A robot's wrist tilts between two cheeks, and this fixed part joins the left cheek to the tilt bearing and gear. Distances run along the tilt axis from the arm's middle. The cheek's face is at 30 mm; six M3 screws on a 44 mm circle come through it, with two 3 mm dowels midway between screws. A gear ring, 50 mm across and 4.5 thick, lies against the cheek with matching holes, and its 35.6 mm cup reaches in to 21 mm. A bearing of 51 mm outside diameter lies from 14.5 to 19.5 mm, held by a nut with a 55 mm pilot and M56x0.75 thread. A 43 mm hub flange turns just behind the bearing. The tilting part's side is at 10 mm, and its tool end sweeps round 32 mm from the axis. Peak torque is 12 N m; 1,500 are made a year, for indoor use.

The ring is 62 mm across. That leaves 1 mm to the sweeping tool end and 3 mm of wall outside the nut's thread, so I turn it from 7075-T6, the stronger aluminium.

- The gear ring's pocket is 4.3 mm deep for a 4.5 mm ring. The rim thus stands 0.2 mm off the cheek, and the six screws clamp the gear itself. At 15 kN in all, friction holds 15 × 0.12 × 22 = 40 N m against 12.
- A web 4.5 mm thick behind the pocket takes the M3 threads. Its 38 mm bore passes the gear's cup.
- Next come a 48 mm relief for the hub flange, the bearing's resting face at 19.5, a 55 mm pilot for the nut, a thread relief and the thread.
- The ring ends at 10.5, half a millimetre from the tilting part.
- A fine groove along the outside marks the joint's zero.

The model, in FreeCAD:

```python
"""J5 side ring."""

import math
import FreeCAD as App
import Part
from FreeCAD import Vector


def bolt_circle(diameter, count, first, z):
    angles = [math.radians(first + 360 * k / count) for k in range(count)]
    return [Vector(diameter / 2 * math.cos(a), diameter / 2 * math.sin(a), z) for a in angles]


END_GAP = 0.2  # by which a face stands clear where another one must bear
MARK_R = 0.75  # half the width of a zero mark; each axis has a pair, which line up at its zero
MARK_DEPTH = 0.3
GEAR_SET_D = 50
GEAR_SET_T = 4.5
FORK_SEAT = 30
WRIST_D = 62
ROLLER_Z = 10.5
NUT_END = 19.5
NUT_THREAD = 56
NUT_PILOT = 55
NUT_RELIEF = (56.2, 14.5, 16)
DOWEL_FOOT = 21.8  # a dowel's inner end, where the reaming stops; the drill before it breaks through the web
CHAMFER = 0.3

start = FORK_SEAT - NUT_END
end = FORK_SEAT - END_GAP
relief_start = FORK_SEAT - NUT_RELIEF[2]
relief_end = FORK_SEAT - NUT_RELIEF[1]
pilot_end = FORK_SEAT - ROLLER_Z
web_start = FORK_SEAT - 9
web_end = FORK_SEAT - GEAR_SET_T

# The (radius, z) corners of the ring, with a lead-in on each edge that stands out
outside = [
    (WRIST_D / 2 - CHAMFER, start),
    (WRIST_D / 2, start + CHAMFER),
    (WRIST_D / 2, end - CHAMFER),
    (WRIST_D / 2 - CHAMFER, end),
]
inside = [
    (NUT_THREAD / 2 + CHAMFER, start),
    (NUT_THREAD / 2, start + CHAMFER),
    (NUT_THREAD / 2, relief_start),
    (NUT_RELIEF[0] / 2, relief_start),
    (NUT_RELIEF[0] / 2, relief_end),
    (NUT_PILOT / 2, relief_end),
    (NUT_PILOT / 2, pilot_end),
    (48 / 2 + CHAMFER, pilot_end),
    (48 / 2, pilot_end + CHAMFER),
    (48 / 2, web_start),
    (38 / 2 + CHAMFER, web_start),
    (38 / 2, web_start + CHAMFER),
    (38 / 2, web_end - CHAMFER),
    (38 / 2 + CHAMFER, web_end),
    (GEAR_SET_D / 2, web_end),
    (GEAR_SET_D / 2, end - CHAMFER),
    (GEAR_SET_D / 2 + CHAMFER, end),
]
points = [Vector(r, 0, z) for r, z in outside + inside[::-1]]
profile = Part.Face(Part.makePolygon(points + points[:1]))
ring = profile.revolve(Vector(0, 0, 0), Vector(0, 0, 1), 360)

down = Vector(0, 0, -1)

# cheek screws
rooms = [Part.makeCylinder(3 / 2, 6, spot, down) for spot in bolt_circle(44, 6, 30, web_end)]

# dowels
for spot in bolt_circle(44, 2, 60, web_end):
    reamed = Part.makeCylinder(3 / 2, web_end - DOWEL_FOOT, spot, down)
    drilled = Part.makeCylinder(2.8 / 2, web_end - DOWEL_FOOT + 1, spot, down)
    rooms.append(reamed.fuse(drilled))

# zero mark
y = MARK_DEPTH - WRIST_D / 2
a = Vector(MARK_R, y, start)
b = Vector(MARK_R, y, FORK_SEAT)
c = Vector(-MARK_R, y, FORK_SEAT)
d = Vector(-MARK_R, y, start)
outline = Part.Wire([
    Part.LineSegment(a, b).toShape(),
    Part.Arc(b, Vector(0, y, FORK_SEAT + MARK_R), c).toShape(),
    Part.LineSegment(c, d).toShape(),
    Part.Arc(d, Vector(0, y, start - MARK_R), a).toShape(),
])
rooms.append(Part.Face(outline).extrude(Vector(0, -MARK_DEPTH, 0)))

result = ring.cut(rooms)
Part.show(result)
```
